- Swings in a robot's forearm fork and carries the tool drive. 300 a year.
- Datum: wrist centre; bend axis along y, tool toward -x.
- Fork: inner faces y = ±36.5, root x = 72; swing ±120°.
- Bend reducer: output face y = -27, Ø36 pilot, eight M4 button screws (ISO 7380) on Ø25; its Ø48 nose reaches y = -31. A 48 x 56 x 4 seal runs on it.
- Support bearing: outside Ø37, 7 wide, outer face y = 34.5; must float endwise. Cables enter through its stub.
- Tool drive plate: face x = -35; M4 at y = ±26.5, z = ±24; two 4 mm dowels at z = ±27.
- Tool motor inside: 40 square, from x = -35 to 43, plus cables.
- Peaks: 37 N·m bend, 18 N·m tool. IP54.

The motor fills most of this part, so it is a thin shell: an A356 sand casting with 4 mm walls, cored from the open front, machined and painted. It is 69 mm wide, which leaves 2 mm to each side of the fork. Its round tail ends at x = 63.5, clear of the root.

The reducer's output bolts to a 3.5 mm wall. At 37 N·m each of the eight screws transmits 37 / (8 × 0.0125) = 370 N. Their heads lie inside, where the motor leaves 3.5 mm: button heads, 2.2 mm high, clear it by 1.3 mm, but 4 mm cap heads would foul it. To reach them I open the far side to Ø33.5 behind the bearing. A driver reaches all eight through it before the bearing goes in.

Pilot and seal bore are cut together from the near side. The bearing's bore has 0.3 mm of spare depth for float. The two dowel holes are reamed in one clamping, to a true position of Ø0.02 mm.

The part in build123d (millimetres):

```python
"""Wrist body."""

import math
from functools import cache
from typing import NamedTuple
from build123d import *

STOCK = 2  # left on cast faces for machining
DRAFT = 1.2  # degrees
LEAD = 0.5  # lead-in chamfers
PITCH = {3: 0.5, 4: 0.7, 5: 0.8, 6: 1, 8: 1.25, 10: 1.5, 12: 1.5}
CLEAR = {3: 3.4, 4: 4.5, 5: 5.5, 6: 6.6, 8: 9, 10: 11}
SINK = {3: 6.2, 4: 8, 5: 9.5, 6: 11, 8: 15}  # counterbores for ISO 4762 heads
CENTRE = [(0, 0)]
FIT = 0.02
FLOAT = 0.3
ZERO_MARK = (2, 0.8)  # a witness dimple: diameter, depth


def circle_of(pcd, count, start=0.0, about=(0, 0)):
    """Spots evenly spaced on a bolt circle."""
    turns = [math.radians(start + 360 * k / count) for k in range(count)]
    return [(about[0] + pcd / 2 * math.cos(t), about[1] + pcd / 2 * math.sin(t)) for t in turns]


def corners_of(long, wide, about=(0, 0)):
    """The four corners of a rectangle."""
    return [(about[0] + i * long / 2, about[1] + j * wide / 2) for i, j in ((1, 1), (-1, 1), (-1, -1), (1, -1))]


class Reducer(NamedTuple):
    """A housed strain wave reducer with its own crossed roller bearing. z = 0 is the face that its flange seats on."""
    od: float
    flange: float
    pcd: float
    screws: int
    screw: int
    body: float
    depth: float  # of the body behind the seat
    reach: float  # of the output face ahead of the seat
    output: float
    output_pcd: float
    output_screws: int
    output_screw: int
    bore: float = 0
    shaft: float = 0
    hub: float = 0
    hub_pcd: float = 0
    hub_screw: int = 0
    hub_end: float = 0
    dowel: tuple = ()  # two, between the output's screws: diameter, length, depth of their holes

    def spots(self, about=(0, 0)):
        return circle_of(self.pcd, self.screws, 0, about)

    def output_spots(self, about=(0, 0)):
        return circle_of(self.output_pcd, self.output_screws, 180 / self.output_screws * (not self.bore), about)

    def dowel_spots(self, about=(0, 0)):
        return circle_of(self.output_pcd, 2, 0, about)

    def hub_spots(self):
        return circle_of(self.hub_pcd, 6)

    @property
    def middle(self):
        """The hole in the output face: round a hollow shaft, or the way to the motor shaft's end screw."""
        return self.shaft + 0.1 if self.bore else 16 if self.output > 50 else 8

    @property
    def thread(self):
        """Depth of the threads in the output face."""
        return 1.5 * self.output_screw + 1.5


BEND_GEAR = Reducer(62, 4, 56, 10, 3, 48, 10.5, 16, 36, 25, 8, 4, shaft=8)
WRIST_BEARING = (25, 37, 7)
BEND_SEAL = (48, 56, 4)
POCKET_FLOOR = 43
WRIST_HALF, WRIST_HEIGHT, WRIST_FRONT, WRIST_TAIL = 34.5, 33, -35, (31, 32.5)  # tail: centre, radius
WRIST_ROWS = [(0, 0), (7, 0.2), (14, 0.5), (25, 1.5), (32, 3.2), (WRIST_HALF, 5.5)]
WRIST_WALL, WRIST_OUTPUT_WALL = 4, 3.5
WRIST_COLLAR = 63  # round the bend seal
BEND_OUT = -POCKET_FLOOR + BEND_GEAR.reach
WRIST_SPOTS = corners_of(53, 48)
WRIST_DOWEL, WRIST_DOWELS = 4, circle_of(54, 2, 90)


class Side(NamedTuple):
    """A side from which a tool or a screw comes. A spot is the two other coordinates, in x, y, z order; a level is the coordinate along it."""
    axis: int
    sign: int

    @property
    def way(self):
        return self.at((0, 0), self.sign)

    def at(self, spot, level):
        return Vector(*spot[:self.axis], level, *spot[self.axis:])

    def plane(self, level, spot=(0, 0)):
        return Plane(self.at(spot, level), x_dir=(0, 1, 0) if self.axis == 0 else (1, 0, 0), z_dir=self.way)

    def place(self, level, spot=(0, 0), turn=0):
        return Location(self.plane(level, spot)) * Rot(0, 0, turn)


REAR, FRONT, FAR, NEAR, TOP, BOTTOM = (Side(axis, sign) for axis in range(3) for sign in (1, -1))


def turned(profile, place=Location()):
    """A solid of revolution about z from (radius, z) corners."""
    face = Face(Wire.make_polygon([(r, 0, z) for r, z in profile]))
    return Solid.revolve(face, 360, Axis.Z).moved(place)


def rod(side, spot, d, start, end, end_d=None):
    """A cylinder, or a cone if end_d differs, between two levels."""
    low, high = side.sign * start, side.sign * end
    return turned([(0, low), (d / 2, low), ((end_d or d) / 2, high), (0, high)], side.place(0, spot))


def outline(side, level, spots, radius=0):
    """A polygon with rounded corners, as a wire at that level."""
    wire = Wire.make_polygon([side.at(spot, level) for spot in spots])
    return Face(wire).fillet_2d(radius, wire.vertices()).outer_wire() if radius else wire


def prism(side, spots, start, end, radius=0):
    """That polygon drawn out between two levels."""
    return Solid.extrude(Face(outline(side, start, spots, radius)), side.at((0, 0), end - start))


def span(a0, a1, b0, b1):
    """The corners of a rectangle from a0 to a1 and b0 to b1."""
    return [(a0, b0), (a1, b0), (a1, b1), (a0, b1)]


def block(x0, x1, y0, y1, z0, z1):
    return prism(TOP, span(x0, x1, y0, y1), z0, z1)


def slope(depth, degrees=DRAFT):
    return abs(depth) * math.tan(math.radians(degrees))


def eased(rows, count):
    """Rows at even steps, on curves that pass through the given rows and never overshoot them."""
    steps = [math.hypot(b[0] - a[0], max(abs(v - u) for u, v in zip(a[1:], b[1:]))) for a, b in zip(rows, rows[1:])]
    rates = [[(v - u) / h for u, v in zip(a, b)] for a, b, h in zip(rows, rows[1:], steps)]
    slopes = [rates[0], *([2 * p * q / (p + q) if p * q > 0 else 0 for p, q in zip(a, b)] for a, b in zip(rates, rates[1:])), rates[-1]]
    out = []
    for i in range(count):
        s, k = i * sum(steps) / (count - 1), 0
        while k < len(steps) - 1 and s > steps[k]:
            s, k = s - steps[k], k + 1
        t, h = s / steps[k], steps[k]
        out.append([(1 + 2 * t) * (1 - t) ** 2 * a + t * (1 - t) ** 2 * h * p + t * t * (3 - 2 * t) * b + t * t * (t - 1) * h * q
                    for a, b, p, q in zip(rows[k], rows[k + 1], slopes[k], slopes[k + 1])])
    return out


def one(shape):
    """The solid that a boolean leaves."""
    return max(ShapeList(shape).solids() if isinstance(shape, list) else shape.solids(), key=lambda solid: solid.volume)


class Faced(NamedTuple):
    """A flat at a level, cleared over a rectangle (a0, a1, b0, b1) to a height above it; also a pocket or a window."""
    note: str
    side: Side
    level: float
    area: tuple
    height: float = STOCK + 1.5
    radius: float = 0

    def cutters(self):
        return [prism(self.side, span(*self.area), self.level, self.level + self.side.sign * self.height, self.radius)]


class Bored(NamedTuple):
    """A round flat-bottomed seat from a face down to a floor. cored: the hole that is there already. fit: H7, with a lead-in."""
    note: str
    side: Side
    spots: list
    d: float
    face: float
    floor: float
    cored: float = 0
    fit: bool = False
    over: float = STOCK + 1

    def cutters(self):
        r, deep, lead = self.d / 2, abs(self.face - self.floor), LEAD * self.fit
        mouth = [(r, -lead), (r + lead, 0)] if lead else []
        profile = [(0, -deep), (r, -deep), *mouth, (r + lead, self.over), (0, self.over)]
        return [turned(profile, self.side.place(self.face, spot)) for spot in self.spots]


class Drilled(NamedTuple):
    """Holes from a face, full size to a depth, ending in the drill's point. reamed: H7, for dowels."""
    note: str
    side: Side
    spots: list
    d: float
    face: float
    depth: float
    reamed: bool = False
    over: float = 1

    def cutters(self):
        r = self.d / 2
        pilot = [(0, -self.depth - 1 - slope(r - 0.1, 20)), (r - 0.1, -self.depth - 1), (r - 0.1, -self.depth)]
        profile = [*(pilot if self.reamed else [(0, -self.depth - slope(r, 20))]), (r, -self.depth), (r, self.over), (0, self.over)]
        return [turned(profile, self.side.place(self.face, spot)) for spot in self.spots]


class Tapped(NamedTuple):
    """Metric coarse threads from a face to a depth, drilled three pitches further."""
    note: str
    side: Side
    spots: list
    m: int
    face: float
    depth: float
    over: float = 1

    @property
    def drilled(self):
        return self.depth + 3 * PITCH[self.m]

    def cutters(self):
        r, core = self.m / 2, (self.m - PITCH[self.m]) / 2
        profile = [(0, -self.drilled - slope(core, 20)), (core, -self.drilled), (core, -self.depth), (r, -self.depth), (r, self.over), (0, self.over)]
        return [turned(profile, self.side.place(self.face, spot)) for spot in self.spots]


def zero_mark(side, spot, face):
    """One of a joint's two marks. In line they give the motor's turn at the joint's zero, and its absolute encoder gives the rest."""
    return Drilled("zero mark", side, [spot], ZERO_MARK[0], face, ZERO_MARK[1])


def machined(blank, cuts):
    """What is left of a blank after a list of features: flats and seats in turn, then the holes."""
    seats = [cut for cut in cuts if not isinstance(cut, (Drilled, Tapped))]
    holes = [cutter for cut in cuts if isinstance(cut, (Drilled, Tapped)) for cutter in cut.cutters()]
    for cut in seats:
        blank = one(blank.cut(*cut.cutters()))
    return one(blank.cut(*holes)) if holes else blank


def wrist_outline(y, fall, wall):
    centre, radius = WRIST_TAIL
    arc = [Vector(centre + (radius - fall - wall) * math.cos(math.radians(t)), y, (radius - fall - wall) * math.sin(math.radians(t))) for t in (88, 0, -88)]
    front, high = WRIST_FRONT - STOCK - 2 * wall, WRIST_HEIGHT - fall - wall
    return Wire([Edge.make_three_point_arc(*arc), *Wire.make_polygon([arc[2], (front, y, -high), (front, y, high), arc[0]], close=False).edges()])


def wrist_shape(wall=0.0):
    half = Solid.make_loft([wrist_outline(y, fall, wall) for y, fall in eased(WRIST_ROWS, 9)])
    return one(half.fuse(half.mirror(Plane.XZ)))


@cache
def wrist_skin():
    with BuildPart() as skin:
        add(wrist_shape())
        add(rod(NEAR, (0, 0), WRIST_COLLAR + 1, -WRIST_ROWS[2][0], -WRIST_HALF, WRIST_COLLAR))
    return skin.solid()


def less(room, *solids):
    """A room less the bosses and walls that stand in it."""
    for solid in solids:
        room = one(room.cut(solid))
    return room


def more(room, *solids):
    """A room and the openings that lead out of it."""
    for solid in solids:
        room = one(room.fuse(solid))
    return room


def rods(side, spots, d, start, end):
    return [rod(side, spot, d, start, end) for spot in spots]


def about(spot, long, wide):
    """The rectangle of that size about a spot."""
    return spot[0] - long / 2, spot[0] + long / 2, spot[1] - wide / 2, spot[1] + wide / 2


OUTPUT_PILOT = 2.5  # an output flange sits this deep in its link


def bearing_bore(bearing, half, cored):
    """The bore in which a support bearing floats."""
    return Bored("bearing bore", FAR, CENTRE, bearing[1] + FIT, half, half - bearing[2] - FLOAT, cored, True, 1)


@cache
def wrist_core():
    inner = BEND_OUT + WRIST_OUTPUT_WALL + STOCK
    room = one(wrist_shape(WRIST_WALL) & block(-60, 90, WRIST_WALL - WRIST_HALF, WRIST_HALF - WRIST_WALL, -50, 50))
    room = less(room, rod(NEAR, (0, 0), BEND_GEAR.body + 9, inner, -40), rod(NEAR, (0, 0), WRIST_COLLAR, BEND_OUT + 1, -40),
                rod(FAR, (0, 0), WRIST_BEARING[1] + 9, WRIST_HALF - WRIST_BEARING[2] - 2, 40),
                *rods(FRONT, WRIST_SPOTS, 10, -60, WRIST_FRONT + 13), *rods(FRONT, WRIST_DOWELS, 9, -60, WRIST_FRONT + 11))
    return more(room, rod(FAR, (0, 0), WRIST_BEARING[1] - 6, 20, WRIST_HALF + 2))


WRIST_CUTS = [
    Faced("tool plate face", FRONT, WRIST_FRONT, about((0, 0), 2 * WRIST_HALF + 4, 2 * WRIST_HEIGHT + 4)),
    Tapped("tool plate", FRONT, WRIST_SPOTS, 4, WRIST_FRONT, 9),
    Drilled("dowels", FRONT, WRIST_DOWELS, WRIST_DOWEL, WRIST_FRONT, 7, True),
    zero_mark(TOP, (0, -WRIST_ROWS[3][0]), WRIST_HEIGHT - WRIST_ROWS[3][1]),
    Bored("room for the reducer", NEAR, CENTRE, BEND_GEAR.body + 2, -WRIST_HALF, BEND_OUT - OUTPUT_PILOT, over=1),
    Bored("seal bore", NEAR, CENTRE, BEND_SEAL[1], -WRIST_HALF, BEND_SEAL[2] - WRIST_HALF, BEND_GEAR.body + 2, True, 1),
    Bored("reducer output pilot", NEAR, CENTRE, BEND_GEAR.output, BEND_OUT - OUTPUT_PILOT, BEND_OUT, 0, True, 0.5),
    Drilled("reducer output screws", NEAR, BEND_GEAR.output_spots(), CLEAR[BEND_GEAR.output_screw], BEND_OUT, WRIST_OUTPUT_WALL + 1),
    bearing_bore(WRIST_BEARING, WRIST_HALF, WRIST_BEARING[1] - 6),
    Bored("way to the screws", FAR, CENTRE, WRIST_BEARING[1] - 3.5, WRIST_HALF - WRIST_BEARING[2] - FLOAT, WRIST_HALF - WRIST_BEARING[2] - 3, over=0.5),
    Bored("screw seat", FAR, CENTRE, BEND_GEAR.output_pcd + SINK[BEND_GEAR.output_screw], BEND_OUT + WRIST_OUTPUT_WALL + STOCK, BEND_OUT + WRIST_OUTPUT_WALL, over=1)]
skin = wrist_skin()
core = wrist_core()
cuts = WRIST_CUTS

with BuildPart() as part:
    add(skin)
    add(core, mode=Mode.SUBTRACT)
    add(machined(part.solid(), cuts), mode=Mode.REPLACE)

result = part.part
```
